Top of a valve controller's case. Positions count from the valve shaft's axis.
- Case outline: back at x −92 with 24 mm corners, sides at y ±55, front at x 47.5 with 14 mm corners, flanks 41 mm from the axis with normals at ±56°. M3 threads at (−74, ±49.5), (−4, ±46.5), (42.5, 0).
- A circuit board hangs below on M3 screws at (−83, −31), (−83, 15), (13, −31), (13, 15).
- D-sub connectors, long side along y, the wide side of the D towards the front (+x): 25-pole at (−59, −16), 15-pole at (−39, −14), 9-pole at (−59, 28); jack posts 47.04, 33.32 and 24.99 apart. Plug shrouds must pass.
- Lamps at (−24, −44) and (−17, −44); a button at (−39, 30).
- The controller draws up to 60 W, and its heat must get out. The case is aluminium, 146 mm high, and has no vents of its own. IP20.
- Plugs are pushed and pulled by hand.

All openings lie in one plane, so a laser cuts the whole lid from flat sheet in one pass; only five countersinks follow. I take 2.5 mm aluminium 5052-H32. That thickness holds an M3 countersunk head, 1.7 mm deep, and takes the force of the plugs, since connectors and board both hang from the lid.

The connector openings are 1.2 mm larger all round than the connector shells, so a plug's shroud passes through. Jack posts get 3.2 mm holes, screws 3.4 mm.

Warm air leaves through three slots, 56 x 2 mm, at the back and 28 holes of 2.5 mm near the front. These 470 mm² don't carry 60 W: with the air inside 20 K warmer than the room, a case 146 mm high drives at most 0.4 m/s through them, which takes away about 4 W, and less here, as cool air must come in through the lid too. The rest has to leave through the aluminium of case and lid. They have 0.075 m² outside and give off about 6 W/m²K in still air, so 9 W at 20 K. That makes about 13 W in all: as drawn, 60 W that last don't get out, and would heat the controller by more than 50 K. For such a load the case needs a fan, with an inlet and an outlet in its own walls; 10 m³/h take away 60 W at 20 K. How hot the controller gets must be measured under its full lasting load, with a trial lid, before the series is made. No opening lets a finger in, as IP20 asks. The webs between slots are 2 mm and between holes 2.5 mm, about the sheet's thickness, so the cut stays flat.

Lamps show through 2.5 mm holes. The button hole is 4 mm.

The part in FreeCAD (millimetres):

```python
"""Controller lid."""

from math import acos, atan2, cos, hypot, pi, radians, sin, tan

import FreeCAD as App
import Part
from FreeCAD import Vector

FLANK_ANGLE = 56
FLANK_OUT = 41


def flank(y, r):
    """The circle that touches the case's slanted flank."""
    return (FLANK_OUT - r - abs(y) * sin(radians(FLANK_ANGLE))) / cos(radians(FLANK_ANGLE)), y, r


def both_sides(half):
    return half + [(x, -y, *rest) for x, y, *rest in reversed(half)]


CASE = both_sides([(-68, -31, 24), flank(-20, 35), flank(-10, 14)])
LID_T = 2.5
CASE_SCREWS = [*both_sides([(-74, -49.5), (-4, -46.5)]), (42.5, 0)]
POSTS = [(x, y) for x in (-83, 13) for y in (-31, 15)]
SHROUD_ROOM = 1.2
SOCKETS = {25: (-59, -16, 47.04), 15: (-39, -14, 33.32), 9: (-59, 28, 24.99)}  # D-sub, IEC 60807-3: place, span of the jack posts
BUTTON, BUTTON_D = (-39, 30), 4  # maintenance button
LAMPS, LAMP_D = [(-24, -44), (-17, -44)], 2.5  # ready and fault
VENT_SLOTS, VENT_SLOT = [(x, 0) for x in (-77, -73, -69)], (56, 2)
VENT_HOLES, VENT_HOLE_D = [(x, y) for x in range(20, 36, 5) for y in range(-15, 16, 5)], 2.5
CLEAR, SUNK = {3: 3.4, 4: 4.5, 5: 5.5, 6: 6.6, 8: 9}, {3: 6.8, 4: 9}


def belt(circles):
    """The face inside a belt that runs anticlockwise round the circles."""
    following = circles[1:] + circles[:1]
    spans = []
    for (x0, y0, r0), (x1, y1, r1) in zip(circles, following):
        angle = atan2(y1 - y0, x1 - x0) - acos((r0 - r1) / hypot(x1 - x0, y1 - y0))
        out = Vector(cos(angle), sin(angle), 0)
        spans.append((angle, Vector(x0, y0, 0) + out * r0, Vector(x1, y1, 0) + out * r1))
    edges = []
    for (angle, start, end), (next_angle, onward, _), (x, y, r) in zip(spans, spans[1:] + spans[:1], following):
        middle = angle + (next_angle - angle) % (2 * pi) / 2
        on_arc = Vector(x + r * cos(middle), y + r * sin(middle), 0)
        edges += [Part.LineSegment(start, end).toShape(), Part.Arc(end, on_arc, onward).toShape()]
    return Part.Face(Part.Wire(edges))


def socket_place(pins):
    x, y, _ = SOCKETS[pins]
    return App.Placement(Vector(x, y, 0), App.Rotation(Vector(0, 0, 1), 90))


def jack_posts():
    return [(x, y + side * span / 2) for x, y, span in SOCKETS.values() for side in (-1, 1)]


def socket_shell(pins, grow=0):
    """A trapezoid with 80 degree flanks and round corners, its wide side at -y."""
    width, height, r = SOCKETS[pins][2] - 7.5 + 2 * grow, 8.4 + 2 * grow, 2.5 + grow
    wide = width / 2 - r / tan(radians(80 / 2))
    narrow = width / 2 - height / tan(radians(80)) - r / tan(radians(100 / 2))
    y = height / 2 - r
    return belt([(-wide, -y, r), (wide, -y, r), (narrow, y, r), (-narrow, y, r)])


def lid_plate():
    up = Vector(0, 0, LID_T)
    openings = []
    for pins in SOCKETS:
        shell = socket_shell(pins, SHROUD_ROOM)
        openings.append(shell.transformed(socket_place(pins).toMatrix()).extrude(up))
    length, width = VENT_SLOT
    reach = (length - width) / 2
    for x, y in VENT_SLOTS:
        openings.append(belt([(x, y - reach, width / 2), (x, y + reach, width / 2)]).extrude(up))
    for places, d in (VENT_HOLES, VENT_HOLE_D), (jack_posts(), 3.2), (POSTS + CASE_SCREWS, CLEAR[3]), ([BUTTON], BUTTON_D), (LAMPS, LAMP_D):
        for x, y in places:
            openings.append(Part.makeCylinder(d / 2, LID_T, Vector(x, y, 0)))
    return belt(CASE).extrude(up).cut(openings)


sink = (SUNK[3] - CLEAR[3]) / 2  # depth of a 90 degree countersink
lid = lid_plate().cut([
    Part.makeCone(CLEAR[3] / 2, SUNK[3] / 2, sink, Vector(x, y, LID_T - sink))
    for x, y in CASE_SCREWS
])

result = lid
Part.show(result)
```
